On each side of a palletizing robot's elbow a slotted ring nut stands in the open, where it collects dirt and catches sleeves. Please cover it. Each robot has two, so 1,000 a year.

Measure outward from the arm's machined face, which is about Ø95. The nut is Ø80 and reaches to 11. The steel journal it sits on is threaded up to 14, then a plain Ø55 up to 49, and thinner beyond, so the cover can slide on from outside. On one side a neighbouring hub begins at 43; it swings against the journal and must not be touched.

There is no load but washing water, knocks and vibration, at 0 to 45 °C. There is no room for screws, and the cover must not work loose.

The only thing to hold on to is the plain Ø55 length of the journal, so the cover is a cup with a press fit. It is turned from 6061 bar, bored, parted off and painted.

The bore is 0.085 under the journal and 17 long. Aluminium grows faster than steel: 25 °C of warming costs 55 × 0.000011 × 25 = 0.015, so about 0.07 of grip remains at 45 °C.

The cup reaches from 4 to 41. That leaves 4 to the arm's face, where water can run out, and 2 to the swinging hub. Outside it is Ø96, about as wide as the arm's face. Inside it is Ø86, which clears the nut by 3 all round, with a 5 mm wall that stands up to knocks.

The part in CadQuery (millimetres):

```python
"""Nut shroud. Z runs outward from the arm's middle plane; the arm's machined face lies at LUG_Z."""

import cadquery as cq

PLATE_Z = 200
CAP_FIT = 0.085
LUG_Z = 113
PLATE_HALF, CAP_SEAT = 38, 6

PLATE_IN = PLATE_Z - PLATE_HALF
START = LUG_Z + 4
SHOULDER = LUG_Z + 24
END = PLATE_IN - CAP_SEAT - 2
CHAMFER = 0.5

body = (
    cq.Workplane("XY", origin=(0, 0, START))
    .circle(96 / 2)
    .extrude(END - START)
    .faces("<Z")
    .workplane()
    .hole(86, SHOULDER - START)
    .faces(">Z")
    .workplane()
    .hole(55 - CAP_FIT)
)

# each edge that stands out is chamfered; the corner inside the wide bore stays sharp
result = (
    body.edges("%CIRCLE")
    .filter(lambda e: not (abs(e.Center().z - SHOULDER) < 0.01 and e.radius() > 40))
    .chamfer(CHAMFER)
)
```
